A drone's camera hangs from this bayonet plug, which is locked and released by hand in the field, in rain and dust. With z 0 at its seat on the housing, the aircraft's socket takes a 33.4 mm body and three lugs to 37.4 mm, 1.6 mm thick with undersides at z 3.0: one 22° wide at 150°, two 60° wide at 30 and 270°. They turn anticlockwise seen from above, and a lock pin enters a notch 2.2 mm wide and 1.6 mm deep at 270°. The housing's bore is 32 mm. Inside sits a 29.8 mm circuit board with its top at z 2.8, carrying a 7 x 15 mm contact block that rises to z 6.0. Two M2 countersunk screws on a 25 mm circle, at 2 and 178°, hold plate and board down. One lug may have to carry 230 N. The yearly need is 4,000.

The lugs slide under load at every change of payload, so I want stainless steel, here 316. Milling lugs, ramps and hollow from bar would take several set-ups; at 4,000 a year metal injection moulding forms them at once.

The narrow lug decides the strength. 230 N acts 1 mm out from a root 6.4 mm long, part of it thinned by the ramp, and bends it to about 100 MPa. Sintered 316 yields near 170.

Each lug's leading end has a ramp, 0.6 mm over 2.8 mm, which draws the plug home. Small blocks under the tails of the wide lugs end the turn. A 31.8 mm spigot, 0.8 mm deep, centres the plate in the housing. The hollow starts at 30.4 mm to clear the board, under a 1 mm roof at z 5.6 with a window for the contacts. Two posts reach from the roof to the board and take the screw heads, sunk 1 mm below the top.

The part in build123d (millimetres):

```python
"""Plug plate. Its seat on the housing, z 0 in the brief, lies at z 115.9 here."""

import functools
import math
from build123d import *

DRAFT = 1
CORE_DRAFT = 2
M2_CLEAR = 2.2
M2_SINK = 4.5
WEB_END = 17.2
DRIVER_PCD = 25
DRIVER_SKEW = 2
BOARD_T = 0.8
INSULATOR_T = 0.2


def ring_of(d, angles, centre=(0, 0)):
    return [(centre[0] + d / 2 * math.cos(math.radians(a)), centre[1] + d / 2 * math.sin(math.radians(a))) for a in angles]


DRIVER_SCREWS = ring_of(DRIVER_PCD, (DRIVER_SKEW, 180 - DRIVER_SKEW))
YAW_FACE = 96
COLLAR_Z = (113.3, 116.5)
BOARD_BORE = 32
SEAL_RECESS = 0.6
PLUG_D, PLUG_TOP, PLUG_WALL, PLUG_SPIGOT = 33.4, 121.5, 1, 0.8
LUG_D, LUG_T, LUG_TOP, LUGS = 37.4, 1.6, 120.5, {150: 22, 270: 60, 30: 60}  # angle and width: the plug goes in one way only
LUG_RAMP, LUG_STOP = (2.8, 0.6), (36.2, 5, 1.6)  # under their leading ends: length, rise; under the wide ones' tails: across, angle, height
LATCH_ANGLE, LATCH_NOTCH = 270, (2.2, 1.6)  # for the aircraft's lock pin
INDEX_ANGLE = 150
BLOCK = (7, 15)
SPACER, CONTACT_D, PLUG_SCREW_TOP = (4, 3), 29.8, 120.5
SPRING_GAP = 0.7
DRIVER_TOP = WEB_END + INSULATOR_T + BOARD_T
CONTACT_Z = YAW_FACE + DRIVER_TOP + SPACER[1] + SPRING_GAP
PLUG_SEAT = COLLAR_Z[1] - SEAL_RECESS


def spot(way, at, point):
    coordinates = list(point[:2])
    coordinates.insert("xyz".index(way[1]), at)
    return Vector(*coordinates)


def along(way):
    return spot(way, 1 if way[0] == "+" else -1, (0, 0))


def outline(way, at, corners):
    """A face through corners (u, v) or (u, v, radius)."""
    points = [spot(way, at, c) for c in corners]
    if sum(a.cross(b).dot(along(way)) for a, b in zip(points, points[1:] + points[:1])) < 0:
        points, corners = points[::-1], corners[::-1]
    edges, ends = [], []
    for before, here, after, corner in zip(points[-1:] + points, points, points[1:] + points[:1], corners):
        a, b, r = (before - here).normalized(), (after - here).normalized(), corner[2] if len(corner) > 2 else 0
        half = math.radians(a.get_angle(b)) / 2
        ends.append((here + a * r / math.tan(half), here + (a + b).normalized() * r * (1 / math.sin(half) - 1), here + b * r / math.tan(half)) if r else (here,))
    for here, after in zip(ends, ends[1:] + ends[:1]):
        edges += [Edge.make_three_point_arc(*here)] if len(here) > 1 else []
        edges.append(Edge.make_line(here[-1], after[0]))
    return Face(Wire(edges))


def box(u0, u1, v0, v1, r=0):
    return [(u0, v0, r), (u1, v0, r), (u1, v1, r), (u0, v1, r)]


def centred(centre, size, r=0):
    return box(centre[0] - size[0] / 2, centre[0] + size[0] / 2, centre[1] - size[1] / 2, centre[1] + size[1] / 2, r)


def discs(way, at, d, centres=((0, 0),)):
    return [Face(Wire.make_circle(d / 2, Plane(spot(way, at, c), z_dir=along(way)))) for c in centres]


def sector(way, at, d0, d1, first, last, centre=(0, 0)):
    if spot(way, 0, (1, 0)).cross(spot(way, 0, (0, 1))).dot(along(way)) < 0:
        first, last = last, first
    inner, outer = ([spot(way, at, p) for p in ring_of(d, (first, (first + last) / 2, last), centre)] for d in (d0, d1))
    return Face(Wire([Edge.make_three_point_arc(*outer), Edge.make_line(outer[2], inner[2]), Edge.make_three_point_arc(*inner[::-1]), Edge.make_line(inner[0], outer[0])]))


def inset(corners, by):
    """The same corners with every side moved inward."""
    points = [Vector(*c[:2]) for c in corners]
    turn = math.copysign(1, sum(a.cross(b).Z for a, b in zip(points, points[1:] + points[:1])))
    moved = []
    for before, here, after, corner in zip(points[-1:] + points, points, points[1:] + points[:1], corners):
        a, b = (here - before).normalized(), (after - here).normalized()
        point = here + Vector(0, 0, turn).cross(a + b) * by / (1 + a.dot(b))
        r = corner[2] if len(corner) > 2 else 0
        moved.append((point.X, point.Y, r and max(r - by * math.copysign(1, a.cross(b).Z * turn), 0.5)))
    return moved


def half_section(points, way="+z", centre=(0, 0)):
    """A face through (diameter, position) points, and the axis that it is revolved about."""
    corners = [spot(way, at, (centre[0] + d / 2, centre[1])) for d, at in points]
    return Face(Wire.make_polygon(corners)), Axis(spot(way, 0, centre), along(way))


def drafted(faces, depth, angle):
    """Each face extruded along its normal, narrowing by the draft."""
    solids = []
    for face in faces if isinstance(faces, list) else [faces]:
        normal = face.normal_at()
        prism = Solid.extrude(face, normal * depth)
        sides = [f for f in prism.faces() if abs(f.normal_at().dot(normal)) < 0.5]
        solids.append(prism.draft(sides, Plane(face.center(), z_dir=normal), angle))
    return solids


@functools.cache
def plug_room():
    roof, board = PLUG_TOP - PLUG_WALL, CONTACT_Z + BOARD_T
    with BuildPart() as room:
        add(drafted(discs("+z", PLUG_SEAT - PLUG_SPIGOT, CONTACT_D + 0.6), roof - PLUG_SEAT + PLUG_SPIGOT, DRAFT))
        for x, y in DRIVER_SCREWS:
            add(drafted(outline("-z", roof, box(*sorted((x - math.copysign(3, x), x * 1.6)), y - 3, y + 3, 2.8)), roof - board, CORE_DRAFT), mode=Mode.SUBTRACT)
    return room.part


@functools.cache
def plug_openings():
    with BuildPart() as openings:
        add(drafted(outline("-z", PLUG_TOP, inset(centred((0, 0), BLOCK, 1), -0.2)), PLUG_WALL, DRAFT))
        sunk = PLUG_SCREW_TOP - (M2_SINK - M2_CLEAR) / 2
        for centre in DRIVER_SCREWS:
            revolve(*half_section([(0, PLUG_TOP), (M2_SINK + 0.1, PLUG_TOP), (M2_SINK, PLUG_SCREW_TOP), (M2_CLEAR, sunk), (M2_CLEAR - 0.02, CONTACT_Z + BOARD_T), (0, CONTACT_Z + BOARD_T)], "+z", centre))
    return openings.part


under, (run, rise), (stop_d, stop_angle, stop_h) = LUG_TOP - LUG_T, LUG_RAMP, LUG_STOP
with BuildPart() as plug:
    spigot = BOARD_BORE - 0.2
    revolve(*half_section([(0, PLUG_SEAT - PLUG_SPIGOT), (spigot - 0.1, PLUG_SEAT - PLUG_SPIGOT), (spigot, PLUG_SEAT), (PLUG_D - 0.15, PLUG_SEAT), (PLUG_D, LUG_TOP), (PLUG_D - 0.1, PLUG_TOP), (0, PLUG_TOP)]))
    for angle, width in LUGS.items():
        lead, tail = angle + width / 2, angle - width / 2
        with BuildPart():
            extrude(sector("+z", under, PLUG_D - 1, LUG_D, tail, lead), amount=LUG_T)
            ramp = outline("+x", 0, [(-run, under), (run, under), (run, under + 2 * rise)])
            extrude(ramp.rotate(Axis.Z, lead), amount=LUG_D, mode=Mode.SUBTRACT)
            if angle != INDEX_ANGLE:
                add(drafted(sector("-z", under, PLUG_D - 1, stop_d, tail, tail + stop_angle), stop_h, DRAFT))
    width, depth = LATCH_NOTCH
    extrude(outline("+z", under, box(LUG_D / 2 - depth, LUG_D, -width / 2, width / 2, 0.5)).rotate(Axis.Z, LATCH_ANGLE), amount=LUG_T, mode=Mode.SUBTRACT)
    add(plug_room(), mode=Mode.SUBTRACT)
    add(plug_openings(), mode=Mode.SUBTRACT)

result = plug.part
```
